- Links shoulder (J2) and elbow (J3) of a painting robot. Its weight loads J2.
- Datum: J2 axis, arm upright; X rearward, Y up, Z toward the motors. The arm lies on the −Z side.
- J2 output: Ø128, face at z = −74, twelve M10 on Ø94, 6 mm pin at radius 47.
- J3 output at y = 850: Ø94, face at z = −59, ten M8 on Ø70, pin at radius 35.
- Seal lips run at z = −121, on radii 100–110 (J2) and 79–89 (J3).
- J2 peak torque 1,500 N m. The forearm hangs at z = 0.
- Stop buffers strike at (−76, 117) with 23.6 kN and at (121, 135) with 12.8 kN.
- The elbow's 24 mm rib (radius 120, from z = −112 toward the motors, 55° from X with the forearm level) is stopped 80° below and 78.5° above that angle with 7.3 kN.
- A Ø20 cable bundle passes inside, renewable with both joints assembled.
- The gun's hoses are clipped to the far face, an earth lead is screwed on inside, and both reducers drain their old grease through the arm.
- Paint spray, washing; 300 a year.

The forearm hangs well to one side, so the arm is twisted as well as bent. A closed box suits that: 76 mm thick and 166 mm wide at mid-length, with 8 mm side walls and 7 mm flat ones. A356 keeps it light. Sand casting over one core forms the box and hubs without a die, and T6 treatment gives the strength.

Each hub has a cup open to the far side, so the output screws go in from outside through floors of 14 and 12 mm. J2's peak asks 1,500 / 0.047 / 12 = 2.7 kN of friction per M10. The pins enter radial slots, so only the output's rim centres the joint.

A hand hole beside each cup, and three round-edged ports in the cup's wall, let the cable loop be led round by hand.

The front wall swells to 14 mm where 23.6 kN strikes. The rear stop, at about half that, meets the plain wall and is to be tested. Two lugs carry buffers for the elbow's rib.

The model, in CadQuery:

```python
"""Lower arm."""

import math
import cadquery as cq

SHOULDER_X, SHOULDER_H = -175, 540
ARM_L = 850
J2_RANGE = (-75, 135)
J3_RANGE = (-78, 76.5)


def pos(x, y, z=0):
    return cq.Location((x, y, z))


def up(z):
    return pos(0, 0, z)


def about_x(angle):
    return cq.Location((0, 0, 0), (1, 0, 0), angle)


def about_z(angle):
    return cq.Location((0, 0, 0), (0, 0, 1), angle)


ARM = cq.Location()
ARM_TOP = pos(0, ARM_L)
FLIP = about_x(180)
REARWARD = cq.Location((0, 0, 0), (0, 1, 0), 90)


def polar(r, angle):
    return r * math.cos(math.radians(angle)), r * math.sin(math.radians(angle))


def ring(d, count, first=0):
    return [polar(d / 2, first + 360 * k / count) for k in range(count)]


def grid(xs, ys):
    return [(x, y) for x in xs for y in ys]


DRAFT = math.tan(math.radians(1.1))  # cast walls lean by this much
STOCK = 3
LEAD = 0.5
OUT_RECESS = 3  # centres the output flange of a cycloidal reducer
SLIP = 0.02
DOWEL_PLAY = 1  # each way along a dowel's slot
GASKET_GAP = 1
V_RING_W = 7
V_RING_TRACK = 10
PITCH = {2: 0.4, 3: 0.5, 4: 0.7, 5: 0.8, 6: 1, 8: 1.25, 10: 1.5, 12: 1.75, 16: 1.5, 20: 1.5}
CLEARANCE = {2: 2.4, 3: 3.4, 4: 4.5, 5: 5.5, 6: 6.6, 8: 9, 10: 11, 12: 14}
WASHER = {8: (8.4, 16, 1.6), 10: (10.5, 20, 2)}  # ISO 7089
TOOTHED_WASHER, LUG_T = (5.3, 10, 0.6), 1  # DIN 6798 A, under each earth lug
EARTH_GRIP, EARTH_SPOT_D = TOOTHED_WASHER[2] + LUG_T, 16
OVERRUN = 2  # degrees from the end of an axis's range to its buffer


class Bolts:
    """A screwed joint: its face (Z toward the heads), the holes on it, thread, screw length, clamped thickness, and the pitch if it is fine."""

    def __init__(self, face, spots, m, length, grip=0, fine=0):
        self.face, self.spots, self.m = face, spots, m
        self.length, self.grip, self.fine = length, grip, fine

    @property
    def pitch(self):
        return self.fine or PITCH[self.m]

    @property
    def thread(self):
        return math.ceil(self.length - self.grip + 1.5 * self.pitch)

    @property
    def places(self):
        return [self.face * pos(x, y) for x, y in self.spots]


class Seat:
    """A machined round recess: its mouth (Z out of the metal), diameter, depth and lead-in."""

    def __init__(self, face, d, deep, lead=LEAD):
        self.face, self.d, self.deep, self.lead = face, d, deep, lead


class Dowel:
    """A pin that clocks a joint. It is pressed in under the face; the face's X points along the joint's radius."""

    def __init__(self, face, d=6, length=12):
        self.face, self.d, self.length = face, d, length


class Buffer:
    """A polyurethane buffer with a stud."""

    def __init__(self, d, h, m, stud):
        self.d, self.h, self.m, self.stud = d, h, m, stud

    def on(self, face):
        return Bolts(face, [(0, 0)], self.m, self.stud)


SMALL_BUFFER, LARGE_BUFFER = Buffer(25, 15, 6, 10), Buffer(30, 20, 8, 12)
GREASE_SPOT = (18, 1.5)


def plugged(face, spots=((0, 0),)):
    """Grease ports that are tapped right through a wall."""
    return Bolts(face, spots, 10, 8, fine=1)


def zero_mark(frame, angle, r, z):
    """A drilled mark on a rim. Each axis has two, which lie in line at its zero; the encoder's count within one turn gives the rest."""
    return Seat(frame * about_z(angle) * pos(r, 0, z) * REARWARD, 3, 1.5, 0)


class Reducer:
    """Z runs toward the output, from the face that the case is bolted to."""

    def __init__(self, out, out_z):
        self.out, self.out_z = out, out_z


RV_J2 = Reducer(128, 44)
RV_J3 = Reducer(94, 42)
CLAMP_T = 2
BARREL_END = -114
J2_ROOM_R = 99
J2_SPIGOT_R = 100
HORN_AT = (-190, 384.5)
HORN_TILT = 28
J2_FACE = -30
J2_MARK = 80
ARM_NEAR, ARM_FAR, ARM_WALL, ARM_EDGE_R = -135, -211, 7, 12
ARM_PARTING, ARM_COLLAR = (ARM_NEAR + ARM_FAR) / 2, BARREL_END - V_RING_W
ARM_FRONT, ARM_BACK, ARM_BLEND, HUB_FILLET = (-860, 444, 850), (-1123, 426, 1277), 200, 14  # the bow's arcs: centre and radius
STRIKE = about_z(-J2_RANGE[1] - OVERRUN) * pos(HORN_AT[0] - SHOULDER_X, HORN_AT[1] - SHOULDER_H) * about_z(HORN_TILT) * pos(0, LARGE_BUFFER.h)  # where the arm meets J2's front buffer, Y into the wall
STRIKE_WALL, STRIKE_R = 14, 200  # the wall swells inward there, to this thickness and on this radius
J3_ROOM_R = 77
J3_SPIGOT_R = 79
J3_FACE = -17
CAP_T, CAP_LAP, CAP_SCREWS, CAP_SCREW_INSET, CAP_GASKET = 3, 18, 10, 6, (10.5, 16)  # a cap closes a hub's cup and the hand hole beside it; its gasket lies between these insets
HAND_HOLE_R, CAP_RIM_T, PORT_Z, PORT_H, PORT_R, PORT_EDGE = 12, 5, -165, 34, 10, 2.5  # the ports' edges are rounded for the braid
ARM_CLAMPS, ARM_EARTH_AT, ARM_BOSS_Z = [(44, 140, 180), (28, 730, 35)], (5, 148), -158  # under the hand holes; a clip's third number turns it


class Hub:
    def __init__(
        self,
        frame,
        r,
        room_r,
        boss_r,
        cup_r,
        cap_r,
        unit,
        face,
        floor,
        slot,  # degrees between which the near wall is open for the cable loop; elsewhere it ties the cup to the box
        hand_hole,  # in the far wall, over that slot's end: the radius that it leaves round the cup, the angles of its corners there, and its two other corners
        ports,  # windows in the cup's wall, through which the loop is led round and seen: width, angles
    ):
        self.frame, self.r, self.room_r, self.boss_r = frame, r, room_r, boss_r
        self.cup_r, self.cap_r, self.unit = cup_r, cap_r, unit
        self.face, self.floor = face, floor
        self.slot, self.hand_hole, self.ports = slot, hand_hole, ports

    @property
    def hole(self):
        r, (first, last), corners = self.hand_hole
        return [(*at, HAND_HOLE_R) for at in (polar(r + HAND_HOLE_R, first), *corners, polar(r + HAND_HOLE_R, last))] + [(0, 0, -r)]

    @property
    def cap(self):
        return [(x, y, r + CAP_LAP) for x, y, r in self.hole[:-1]] + [(0, 0, self.cap_r)]

    @property
    def cap_seat(self):
        return self.frame * up(ARM_FAR + CAP_T)

    @property
    def out_seat(self):
        return Seat(self.frame * up(self.face + OUT_RECESS), self.unit.out, OUT_RECESS)


LOW_HUB = Hub(ARM, J2_SPIGOT_R + V_RING_TRACK, J2_ROOM_R, 71, 61, 80, RV_J2, J2_FACE - RV_J2.out_z, 14, (92, 234), (74, (45, 122), [(66, 152), (-8, 152)]), (56, (180, 270, 0)))
TOP_HUB = Hub(ARM_TOP, J3_SPIGOT_R + V_RING_TRACK, J3_ROOM_R + 1, 52, 44.5, 66, RV_J3, J3_FACE - RV_J3.out_z, 12, (234, 356), (56, (245, 322), [(-4, -140), (66, -140)]), (44, (180, 90, 0)))
HUBS = (LOW_HUB, TOP_HUB)
J2_OUT_BOLTS = Bolts(ARM * up(LOW_HUB.face) * FLIP, ring(94, 12, 15), 10, 30, LOW_HUB.floor + WASHER[10][2])
J3_OUT_BOLTS = Bolts(ARM_TOP * up(TOP_HUB.face) * FLIP, ring(70, 10), 8, 25, TOP_HUB.floor + WASHER[8][2])
HUB_BOLTS = [J2_OUT_BOLTS, J3_OUT_BOLTS]
HUB_DOWELS = [Dowel(J2_OUT_BOLTS.face * pos(47, 0)), Dowel(J3_OUT_BOLTS.face * about_z(18) * pos(35, 0))]
HUB_DRAINS = [plugged(joint.face * up(hub.floor)) for hub, joint in zip(HUBS, HUB_BOLTS)]  # old grease leaves on the output side
ARM_CLAMP_BOLTS = [Bolts(pos(x, y, ARM_BOSS_Z) * about_z(turn) * FLIP, [(0, 0)], 5, 10, CLAMP_T) for x, y, turn in ARM_CLAMPS]
ARM_EARTH_BOLT = Bolts(pos(*ARM_EARTH_AT, ARM_BOSS_Z) * FLIP, [(0, 0)], 5, 10, EARTH_GRIP)
ARM_HOSE_TAPS = Bolts(pos(70, 430, ARM_FAR) * FLIP, grid((0,), (-90, -50, 50, 90)), 6, 9)  # for the clips of the gun's hoses
HOSE_PADS = ARM_HOSE_TAPS.spots[:2], ARM_HOSE_TAPS.spots[2:]  # a clip's two threads share one pad, which one chill covers
J3_RIB_ANGLE = 55
J3_RIB_W = 24
J3_LUG_X, J3_LUG_W, J3_LUG_END, J3_BUFFER_R, J3_BUFFER_Z, J3_EAR_Z = (91, 120), 22, -84, 106, -98, (-180, -124)
J3_LUGS = [(ARM_TOP * about_z(J3_RIB_ANGLE + end + s * OVERRUN) * pos(0, s * (J3_RIB_W / 2 + SMALL_BUFFER.h)), s) for end, s in zip(J3_RANGE, (-1, 1))]  # the faces, and the side on which the metal lies
J3_BUFFERS = [SMALL_BUFFER.on(face * pos(J3_BUFFER_R, 0, J3_BUFFER_Z) * about_x(90 * s)) for face, s in J3_LUGS]
J3_MARK = 270
ARM_MARKS = [zero_mark(hub.frame, angle, hub.r, ARM_COLLAR - 3.5) for hub, angle in ((LOW_HUB, J2_MARK), (TOP_HUB, J3_MARK))]


def meet(a, ra, b, rb):
    """The point ra from a and rb from b, to the left of the way from a to b."""
    d = math.dist(a, b)
    along = (ra ** 2 - rb ** 2 + d ** 2) / (2 * d)
    ux, uy, side = (b[0] - a[0]) / d, (b[1] - a[1]) / d, math.sqrt(ra ** 2 - along ** 2)
    return a[0] + along * ux - side * uy, a[1] + along * uy + side * ux


def outline(circles, inset=0):
    """The face inside arcs (x, y, r) and their common tangents, counterclockwise; a negative r is a hollow."""
    circles = [(x, y, r - inset) for x, y, r in circles]
    normals = []
    for (x0, y0, r0), (x1, y1, r1) in zip(circles, circles[1:] + circles[:1]):
        ratio = (r0 - r1) / math.hypot(x1 - x0, y1 - y0)
        normals.append(math.atan2(y1 - y0, x1 - x0) - math.acos(ratio if abs(ratio) < 1 - 1e-10 else round(ratio)))
    edges = []
    for k, (x, y, r) in enumerate(circles):
        a, b, (nx, ny, nr) = normals[k - 1], normals[k], circles[(k + 1) % len(circles)]
        sweep = (b - a) % math.tau if r > 0 else -((a - b) % math.tau)
        points = [cq.Vector(x + r * math.cos(t), y + r * math.sin(t), 0) for t in (a, a + sweep / 2, b)]
        edges.append(cq.Edge.makeThreePointArc(*points))
        onward = cq.Vector(nx + nr * math.cos(b), ny + nr * math.sin(b), 0)
        if (onward - points[2]).Length > 1e-3:
            edges.append(cq.Edge.makeLine(points[2], onward))
    return cq.Face.makeFromWires(cq.Wire.assembleEdges(edges))


def oblong(w, h, r, x=0, y=0):
    return [(x + i * (w / 2 - r), y + j * (h / 2 - r), r) for i, j in ((1, -1), (1, 1), (-1, 1), (-1, -1))]


def tiers(shape, levels, at=ARM):
    """A ruled loft through one outline at several (z, inset)."""
    return cq.Solid.makeLoft([outline(shape, inset).moved(at * up(z)).outerWire() for z, inset in levels], True)


def drafted(z0, z1, parting, inset=0):
    """Levels from z0 to z1 that draw away from the parting; inset holds at the parting."""
    return [(z, inset + DRAFT * abs(z - parting)) for z in ([z0, parting, z1] if z0 < parting < z1 else [z0, z1])]


def spun(profile, at=ARM):
    """A solid of revolution about Z through (r, z) corners; a third number rounds that corner."""
    face = cq.Face.makeFromWires(cq.Wire.makePolygon([cq.Vector(p[0], 0, p[1]) for p in profile], close=True))
    for r, z, *radius in profile:
        if radius:
            corner = min(face.Vertices(), key=lambda v: (v.Center() - cq.Vector(r, 0, z)).Length)
            face = face.fillet2D(radius[0], [corner])
    return cq.Solid.revolve(face, 360, cq.Vector(0, 0, 0), cq.Vector(0, 0, 1)).moved(at)


def rod(d, z0, z1, at=ARM):
    return cq.Solid.makeCylinder(d / 2, z1 - z0, cq.Vector(0, 0, z0)).moved(at)


def slab(xs, ys, zs, at=ARM):
    return cq.Solid.makeBox(xs[1] - xs[0], ys[1] - ys[0], zs[1] - zs[0], cq.Vector(xs[0], ys[0], zs[0])).moved(at)


def prism(face, z0, z1, at=ARM):
    return cq.Solid.extrudeLinear(face.moved(up(z0)), cq.Vector(0, 0, z1 - z0)).moved(at)


def group(*solids):
    """Several solids on one stack, to be joined or cut together."""
    return cq.Workplane("XY").newObject(list(solids))


def bore(seat):
    r = seat.d / 2
    mouth = [(r, -seat.lead), (r + seat.lead, 0), (r + seat.lead, 2 * STOCK)] if seat.lead else [(r, 2 * STOCK)]
    return spun([(0, -seat.deep), (r, -seat.deep), *mouth, (0, 2 * STOCK)], seat.face)


def tap(*joints, deep=None):
    return group(*[rod(j.m, -(deep or j.thread), 2, p) for j in joints for p in j.places])


def drill(*joints):
    """Clearance holes."""
    return group(*[rod(CLEARANCE[j.m], -1, j.grip + 1, p) for j in joints for p in j.places])


def dowel_slot(dowel):
    """It lies along the radius, so that the pilot alone centres the joint and the dowel only clocks it."""
    return [(x, 0, (dowel.d + SLIP) / 2) for x in (DOWEL_PLAY, -DOWEL_PLAY)]


def slot_for(*dowels):
    return group(*[prism(outline(dowel_slot(p)), -1, p.length / 2 + 1, p.face) for p in dowels])


def bosses(joint, r, z0, z1):
    return [rod(2 * r, z0, z1, p) for p in joint.places]


def spot_face(*ports):
    return group(*[spot for port in ports for spot in bosses(port, GREASE_SPOT[0] / 2, 0, STOCK)])


ARM_OUTLINE = [(0, 0, LOW_HUB.r + 1), (*meet(ARM_BACK[:2], ARM_BACK[2] + ARM_BLEND, (0, 0), LOW_HUB.r + 1 + ARM_BLEND), -ARM_BLEND), ARM_BACK, (0, ARM_L, TOP_HUB.r + 1), (*ARM_FRONT[:2], -ARM_FRONT[2])]


def cap_bolts(hub):
    """Evenly spaced round the cap's edge."""
    edge = outline(hub.cap, CAP_SCREW_INSET).moved(FLIP).outerWire()
    return Bolts(hub.cap_seat * FLIP, [(round(p.x, 1), round(p.y, 1)) for p in edge.positions([k / CAP_SCREWS for k in range(CAP_SCREWS)])], 4, 10, CAP_T)


CAP_BOLTS = [cap_bolts(hub) for hub in HUBS]


def lower_arm_form():
    form = group(tiers(ARM_OUTLINE, drafted(ARM_FAR, ARM_NEAR, ARM_PARTING, -1))).faces("|Z").edges().fillet(ARM_EDGE_R)
    for hub in HUBS:
        at, top, foot = hub.frame, hub.face + OUT_RECESS + STOCK, ARM_NEAR - ARM_EDGE_R - 2
        flare = spun([(0, ARM_NEAR - 2), (hub.r + HUB_FILLET + 5, ARM_NEAR - 2), (hub.r + HUB_FILLET + 5, ARM_NEAR - 0.3), (hub.r - 0.5, ARM_NEAR - 0.3, HUB_FILLET), (hub.r - 0.5, ARM_COLLAR + 2), (0, ARM_COLLAR + 2)], at)
        form = form.union(group(flare.intersect(tiers(ARM_OUTLINE, [(ARM_NEAR - 3, ARM_EDGE_R - 1), (ARM_COLLAR + STOCK, ARM_EDGE_R + 4)]))))
        form = form.union(group(spun([(0, foot), (hub.r + 0.6, foot), (hub.r, ARM_COLLAR + STOCK), (hub.boss_r + DRAFT * (top - ARM_COLLAR), ARM_COLLAR + STOCK), (hub.boss_r, top), (0, top)], at)))
    for face, s in J3_LUGS:
        plan = lambda x0, x1: oblong(x1 - x0, J3_LUG_W + 2, 3, (x0 + x1) / 2, s * (J3_LUG_W / 2 - 1))
        form = form.union(group(tiers(plan(*J3_LUG_X), [(ARM_NEAR - 3, -1.1), (J3_LUG_END, 0)], face)))
        if s > 0:  # the upper lug stands on an ear
            form = form.union(group(tiers(plan(TOP_HUB.boss_r, J3_LUG_X[1]), drafted(*J3_EAR_Z, ARM_PARTING, -2.5), face)))
    return form


def rims_port(edge, hub):
    """Whether an edge runs round the mouth of one of the hub's ports, inside or outside the cup's wall."""
    middle = edge.positionAt(0.5)
    r = math.dist((middle.x, middle.y), hub.frame.toTuple()[0][:2])
    return edge.geomType() != "LINE" and abs(middle.z - PORT_Z) < PORT_H / 2 + 0.1 and 0.9 * hub.cup_r < r < hub.boss_r + 5


def lower_arm_core():
    far, near = ARM_FAR + ARM_WALL, ARM_NEAR - ARM_WALL
    swell = (STRIKE * pos(0, STRIKE_WALL - ARM_WALL - STRIKE_R)).toTuple()[0]
    core = group(tiers([*ARM_OUTLINE, (swell[0], swell[1], -STRIKE_R)], drafted(far, near, ARM_PARTING, ARM_WALL))).faces("|Z").edges().fillet(ARM_EDGE_R - ARM_WALL)
    for hub in HUBS:
        at, top = hub.frame, hub.face + OUT_RECESS + STOCK
        core = core.union(group(rod(2 * hub.room_r - 2, ARM_NEAR + 2, ARM_COLLAR + STOCK + 1, at)))
        first, last = hub.slot
        sector = cq.Workplane("XY", origin=(0, 0, ARM_FAR)).polyline([(0, 0), *[polar(2 * hub.r, a) for a in (first, (first + last) / 2, last)]]).close().extrude(-ARM_FAR)
        core = core.union(group(rod(2 * hub.room_r - 2, near - 10, ARM_NEAR + 2, at).intersect(sector.val().moved(at))))
        boss = lambda z: hub.boss_r + DRAFT * (top - z)
        core = core.cut(group(spun([(0, ARM_FAR), (hub.cap_r + 9, ARM_FAR), (hub.cap_r + 2, far + 13), (boss(far + 20), far + 17), (boss(ARM_COLLAR + 5), ARM_COLLAR + 5), (0, ARM_COLLAR + 5)], at)))
        core = core.cut(group(tiers(hub.cap, [(far - 1, -4), (far + CAP_RIM_T, -1)], at)))
        floor, (port_w, angles) = hub.face - hub.floor - GREASE_SPOT[1], hub.ports
        core = core.union(group(spun([(0, ARM_FAR - 1), (hub.cup_r + DRAFT * (floor - ARM_FAR), ARM_FAR - 1), (hub.cup_r, floor, 3), (0, floor)], at)))
        core = core.union(group(prism(outline(hub.hole), ARM_FAR - 1, far + 20, at)))
        core = core.union(group(*[prism(outline(oblong(PORT_H, port_w, PORT_R)), hub.cup_r / 2, hub.boss_r + 5, at * up(PORT_Z) * about_z(a) * REARWARD) for a in angles]))
        core = core.edges().filter(lambda e: rims_port(e, hub)).fillet(PORT_EDGE)
    core = core.cut(group(*[boss for joint in CAP_BOLTS for boss in bosses(joint, 5.5, -13.5, 0)]))
    core = core.cut(group(*[boss for joint in ARM_CLAMP_BOLTS for boss in bosses(joint, 7, ARM_BOSS_Z - ARM_NEAR, 0)], *bosses(ARM_EARTH_BOLT, EARTH_SPOT_D / 2 - 1, ARM_BOSS_Z - ARM_NEAR, 2)))
    return core.cut(group(*[prism(outline([(*at, 7.5) for at in pair]), -18, 0, ARM_HOSE_TAPS.face) for pair in HOSE_PADS], prism(outline(oblong(30, 34, 8, J3_BUFFER_R, -J3_LUG_W / 2)), near - 5, ARM_NEAR, J3_LUGS[0][0])))


arm = lower_arm_form().cut(lower_arm_core())
for hub in HUBS:
    arm = (
        arm
        .cut(group(rod(2 * hub.boss_r + 20, 0, 10, hub.out_seat.face)))
        .cut(group(spun([(hub.room_r - 5, ARM_COLLAR), (hub.r + 0.5, ARM_COLLAR), (hub.r + 0.5, ARM_COLLAR + 5), (hub.room_r - 5, ARM_COLLAR + 5)], hub.frame)))
        .cut(group(prism(outline(hub.cap, -0.5), -CAP_T - 1, 0, hub.cap_seat), prism(outline(hub.cap, CAP_GASKET[0]), -1, GASKET_GAP, hub.cap_seat)))
    )
flat = SMALL_BUFFER.d / 2 + 2
arm = (
    arm
    .cut(group(*[slab((J3_LUG_X[0] - 1, J3_LUG_X[1] + 5), sorted((0, -5 * s)), (J3_BUFFER_Z - flat, J3_LUG_END + 1), face) for face, s in J3_LUGS]))
    .cut(group(*bosses(ARM_EARTH_BOLT, EARTH_SPOT_D / 2, 0, 5)))
    .cut(group(*[bore(seat) for seat in (*[hub.out_seat for hub in HUBS], *ARM_MARKS)]))
    .cut(slot_for(*HUB_DOWELS))
    .cut(tap(*CAP_BOLTS, *ARM_CLAMP_BOLTS, ARM_EARTH_BOLT, ARM_HOSE_TAPS, *J3_BUFFERS))
    .cut(spot_face(*HUB_DRAINS))
    .cut(tap(*HUB_DRAINS, deep=LOW_HUB.floor + 3))
    .cut(drill(*HUB_BOLTS))
)
for hub, joint in zip(HUBS, HUB_BOLTS):
    arm = arm.cut(group(*bosses(joint, WASHER[joint.m][1] / 2 + 1, hub.floor, hub.floor + 2 * STOCK)))

result = arm
```
